Seven air chambers in a soft finger are open on one side and need a common floor. Datum: the flat face with the openings.

- Openings up to 5.2 mm wide, centred on a face 12.5 mm wide and 68.3 mm long when straight.
- Air from -40 to 70 kPa.
- Sensing coils pass under the floor. Their inner circle is 11.7 mm across, centred 3.55 mm above the datum; the floor must stay inside it.
- A nylon mesh and cast silicone follow directly below.
- The finger bends through 90°. In its usual working pose a line 3.2 mm below the datum runs straight for 13 mm, then at 62 mm radius through 20°, at 105 mm through 13°, and straight to the end.
- Bonded with uncured silicone. 20 a year.

The floor must seal, bend with the finger and take the same glue, so it is silicone. A plain strip can be laser-cut from bought sheet and needs no mould.

It is 1 mm thick. Across a 5.2 mm opening, 70 kPa gives an edge moment of 0.07 × 5.2² / 12 = 0.16 N mm per mm, and 6 × 0.16 / 1² is about 1 MPa, low for silicone sheet even without the cast layer behind it.

The coils set the width. At 7 mm the strip's lower corners lie 5.74 mm from the coils' centre, just inside their 5.85 mm inner radius. That leaves 0.9 mm of bond beside each opening.

The strip runs the full 68.3 mm, so root and closed end are bonded too. It is cut flat and takes up the finger's curve in use.

The part in OpenSCAD (millimetres):

```openscad
// Chamber floor. Flat sheet that shuts the chambers, so that the coils can pass under them.
//
// It is drawn in the working pose, curved away from the chambers. z = 0 is the finger's underside, 3.2 below the datum; x = 0 is where the curve begins, 13 from the root's end.

$fn = 360;

ARCS = [[62, 20], [105, 13]];  // radius and angle of the finger's underside; straight at the root and at the closed end
ROOT_L = 12;  // the straight root, without SURPLUS
END_L = 4;  // the closed end, past the last coil
// each chamber is a rib on a common web; measured along the web's middle, so that the ribs are evenly spaced on the straight finger
CHAMBERS = 7;
PITCH = 7.5;
FIRST_RIB = 7.3;
FLOOR_T = 1;
BODY_Z = 3.2;
FLOOR_W = 7;
FLOOR_Z = BODY_Z - FLOOR_T;
SURPLUS = 1;  // the layers are longer by what the body's underside gains when it is laid straight; it is drawn at the root
LAYER_START = -ROOT_L - SURPLUS;
SLOT_Z = 5.7;
WEB_Z = (BODY_Z + SLOT_Z) / 2;

function arc_length(radius, angle) = radius * angle * PI / 180;
function arc_angle(radius, length) = length / radius * 180 / PI;

// Where arc k begins along the underside.
function knee(k) = k == 0 ? 0 : knee(k - 1) + arc_length(ARCS[k - 1][0], ARCS[k - 1][1]);

// The place on the underside that lies so far along the middle of the web.
function under_web(run, k = 0) =
    k == len(ARCS) ? run :
    let (radius = ARCS[k][0],
         turn = min(ARCS[k][1], arc_angle(radius + WEB_Z, run)))
    arc_length(radius, turn) + under_web(run - arc_length(radius + WEB_Z, turn), k + 1);

FINGER_END = under_web(FIRST_RIB + (CHAMBERS - 1) * PITCH) + END_L;

// The point [x, z] at s along the finger's underside, raised by z to the ribbed side.
function spot(s, z = 0, k = 0, at = [0, 0], slope = 0) =
    k < len(ARCS) && s > 0 ?
        let (radius = ARCS[k][0],
             turn = min(ARCS[k][1], arc_angle(radius, s)),
             next = slope + turn)
        spot(s - arc_length(radius, turn), z, k + 1,
             at + radius * [sin(slope) - sin(next), cos(next) - cos(slope)], next) :
    at - s * [cos(slope), sin(slope)] + z * [-sin(slope), cos(slope)];

// A bar that follows the finger.
module along(width, low, top, start, end) {
    bends = [
        for (k = [0 : len(ARCS) - 1])
            let (steps = ceil(ARCS[k][1] * $fn / 360))
            for (i = [0 : steps - 1])
                knee(k) + arc_length(ARCS[k][0], ARCS[k][1]) * i / steps,
        knee(len(ARCS))
    ];
    marks = concat([start], [for (s = bends) if (start < s && s < end) s], [end]);
    rotate([90, 0, 0])
        linear_extrude(width, center = true)
            polygon(concat(
                [for (s = marks) spot(s, low)],
                [for (i = [len(marks) - 1 : -1 : 0]) spot(marks[i], top)]
            ));
}

along(FLOOR_W, FLOOR_Z, BODY_Z, LAYER_START, FINGER_END);
```
